Two lever keys hang from this plate, which also covers their 90 × 62 mm window in an amplifier's panel. From its centre, M4 raised countersunk screws go through the panel at ±49 and ±34.5 mm. The keys' pivots lie 22.5 mm to either side, 5.5 mm below the plate's underside. Each key's frame is held by four M3 raised countersunk screws, ±10.5 mm across and ±9 mm along from its pivot. Through the plate rises a lever 6 mm thick with a round back of 17.5 mm radius, and beside it bearing flanges 15 mm in diameter, 8.6 mm over both. The gaps round them should look closed. A child leaning on a handle puts 2.9 N·m into the plate. It is the showpiece of a living-room set; 2,000 are made a year.

Looks and strength both suit brass sheet, nickel-plated. It is cut to outline, then drilled, countersunk and bevelled on a mill.

The plate measures 111 × 82 mm, so it overlaps the window by 10 mm or more all round. At 2.5 mm thick, the countersinks keep 1 mm of land under the M4 heads and 1.2 mm under the M3. If a strip 35 mm wide beside one lever took the whole 2.9 N·m, it would see 2,900 / 36.5 mm³ = 80 MPa, which is modest for rolled brass.

The openings follow the moving parts. At the plate's underside the lever's back is 33.2 mm long, so its slot is 7 × 34.4 mm. The flanges are 10.2 mm long there, and get a notch of 9.6 × 12 mm. Their tops stay 0.5 mm below the plate's face. A 1.5 mm bevel finishes the outer edge.

CAD program (CadQuery, mm):

```python
"""Switch plate."""

import cadquery as cq

CLEAR = {2: 2.4, 2.5: 2.9, 3: 3.4, 4: 4.5}
OVAL_HEAD = {2.5: 4.7, 3: 6, 4: 7.5}  # countersunk heads
PLATE_L = 111
PLATE_W = 82
PLATE_T = 2.5
PLATE_BEVEL = 1.5
KEY_X = 22.5
PLATE_SCREWS = [(i * 49, j * 34.5) for j in (-1, 1) for i in (-1, 1)]
KEY_SCREWS = [(i * 10.5, j * 9) for j in (-1, 1) for i in (-1, 1)]
PLATE_SLOT, PLATE_NOTCH = (7, 34.4), (9.6, 12)


def around(centres, points):
    """The same pattern of points about each centre."""
    return [(cx + x, cy + y) for cx, cy in centres for x, y in points]


KEYS = [(-KEY_X, 0), (KEY_X, 0)]

plate = (
    cq.Workplane("XY")
    .box(PLATE_L, PLATE_W, PLATE_T, centered=(True, True, False))
    .faces(">Z")
    .edges()
    .chamfer(PLATE_BEVEL)
)
for size in (PLATE_SLOT, PLATE_NOTCH):
    plate = (
        plate.faces(">Z")
        .workplane(origin=(0, 0, PLATE_T))
        .pushPoints(KEYS)
        .rect(*size)
        .cutThruAll()
    )
for d, points in ((4, PLATE_SCREWS), (3, around(KEYS, KEY_SCREWS))):
    plate = (
        plate.faces(">Z")
        .workplane(origin=(0, 0, PLATE_T))
        .pushPoints(points)
        .cskHole(CLEAR[d], OVAL_HEAD[d], 90)
    )

result = plate
```
